This gear delivers a micro servo's torque, up to 0.26 N m when jammed, to an output shaft fixed in its centre, and also guides that shaft in the case. With heights from the gear's underside, its driver is toothed from -0.4 to 3.0 mm (9 teeth, module 0.3, 20 degrees, shifted out by half a module, 6.3 mm away); a bronze bush with a 4.0 mm bore runs from 2.92 to 4.52 mm, takes 60 N sideways and stops the gear when a user pulls on the shaft; and the shaft has a 2.825 mm seat below a 3.5 mm shoulder at 4.8 mm. The housing allows 10.4 mm across the tips; 100,000 a year, greased, at 100 rpm.

Nine teeth opposite, at 6.3 mm, mean 33 here. They carry 260/4.95 = 52.5 N. With a form factor of 0.3, a face 2.7 mm wide keeps that to about 216 MPa, which rules out brass; alloy steel at 30 HRC takes it and can be hobbed as bought. Shifted in by half a module, the teeth measure 10.2 mm and clear the housing.

The hub is the journal: 3.98 mm across, for 0.02 mm of play, and long enough to pass right through the bush. A raised face, 5.5 mm across and 0.08 mm below the bush, takes a pull, so the teeth never rub. Journal, thrust face, tips and bore are turned in one holding, and the teeth are hobbed on the bore, so all run true. The 2.8 mm bore grips the shaft over 4.6 mm, after the chamfers, and leaves 0.59 mm of wall in the journal.

CAD program (build123d, mm):

```python
"""Output gear. The last wheel; its hub is the journal that runs in the bush."""

import math
from build123d import *

DRAFT = 0.5
BUSH_ID = 4
BUSH_Z = 23.2
DECK_TOP = 16.1
THRUST_H = 0.1
MESHES = [(0.2, 8, 50), (0.3, 9, 33), (0.3, 9, 33), (0.3, 9, 33)]
PRESSURE_ANGLE, SHIFT, TIP_CUT = 20, 0.5, 0.1  # pinions are shifted out and their tips cut back, wheels are shifted in, in modules
BACKLASH, RUNNING_PLAY = 0.005, 0.02  # off each pinion's teeth, and in each bearing; under load the plays add to the backlash
WHEEL_BACKLASH = (0.03, 0.02, 0.02, BACKLASH)  # off each wheel's teeth: the fast meshes run free in the moulded case, the output's stays close
WHEELS = [dict(module=m, teeth=z, shift=-SHIFT, backlash=thinning) for (m, _, z), thinning in zip(MESHES, WHEEL_BACKLASH)]
GEAR_PLAY = 0.08
WHEEL_GAP = 0.4
LEAD_IN = 0.1
STAKE_T = 0.1
WHEEL_T = {1: 0.6, 2: 0.8, 3: 1.3}
GEAR_Z = {n: DECK_TOP + THRUST_H + STAKE_T + sum(WHEEL_T[k] + WHEEL_GAP for k in range(1, n)) + GEAR_PLAY * (n > 2) for n in (1, 2, 3, 4)}
OUTPUT_Z = GEAR_Z[4]
OUTPUT_GEAR_T = 2.7
OUTPUT_GEAR_L = 4.8
OUTPUT_BORE = 2.8
JOURNAL_D, HUB_D = BUSH_ID - RUNNING_PLAY, 5.5
HUB_TOP = BUSH_Z - GEAR_PLAY - OUTPUT_Z
LOW = (Align.CENTER, Align.CENTER, Align.MIN)


def tip_diameter(module, teeth, shift, **_):
    return module * (teeth + 2 + 2 * shift - 2 * TIP_CUT * (shift > 0))


def toothed(module, teeth, shift, backlash):
    """The outline of involute teeth, one of them on +x."""
    alpha = math.radians(PRESSURE_ANGLE)
    base, root = module * teeth / 2 * math.cos(alpha), module * (teeth / 2 - 1.25 + shift)
    top, start = tip_diameter(module, teeth, shift) / 2, max(base, root)
    thickness = module * (math.pi / 2 + 2 * shift * math.tan(alpha)) - backlash
    involute = lambda a: math.tan(a) - a
    half = lambda r: thickness / (module * teeth) + involute(alpha) - involute(math.acos(min(base / r, 1)))
    polar = lambda r, a: (r * math.cos(a), r * math.sin(a))
    radii, pitch = [start + (top - start) * f for f in (0, 0.1, 0.3, 0.6, 1)], math.tau / teeth
    edges = []
    for middle in (k * pitch for k in range(teeth)):
        for side in (-1, 1):
            edges.append(Edge.make_spline([polar(r, middle + side * half(r)) for r in radii]))
            if start > root:
                edges.append(Edge.make_line(polar(root, middle + side * half(start)), polar(start, middle + side * half(start))))
        edges.append(Edge.make_three_point_arc(*(polar(top, middle + side * half(top)) for side in (-1, 0, 1))))
        edges.append(Edge.make_three_point_arc(*(polar(root, middle + a) for a in (half(start), pitch / 2, pitch - half(start)))))
    return Face(Wire(edges))


def drafted(d, z0, z1, x=0.0, y=0.0, angle=DRAFT):
    """A round boss or hole, d across at z0, that narrows toward z1."""
    return Solid.make_cone(d / 2, d / 2 - abs(z1 - z0) * math.tan(math.radians(angle)), abs(z1 - z0), Plane((x, y, z0), z_dir=(0, 0, z1 - z0)))


teeth = toothed(**WHEELS[3])
with BuildPart() as gear:
    Cylinder(JOURNAL_D / 2, OUTPUT_GEAR_L, align=LOW)
    chamfer(gear.edges().group_by(Axis.Z)[-1], LEAD_IN)
    add(drafted(HUB_D + 2 * (HUB_TOP - OUTPUT_GEAR_T), OUTPUT_GEAR_T, HUB_TOP, angle=45))  # thrust face
    extrude(teeth, amount=OUTPUT_GEAR_T, dir=(0, 0, 1))
    with Locations((0, 0, OUTPUT_GEAR_L)):
        CounterSinkHole(OUTPUT_BORE / 2, OUTPUT_BORE / 2 + LEAD_IN, counter_sink_angle=90)

result = gear.part
```
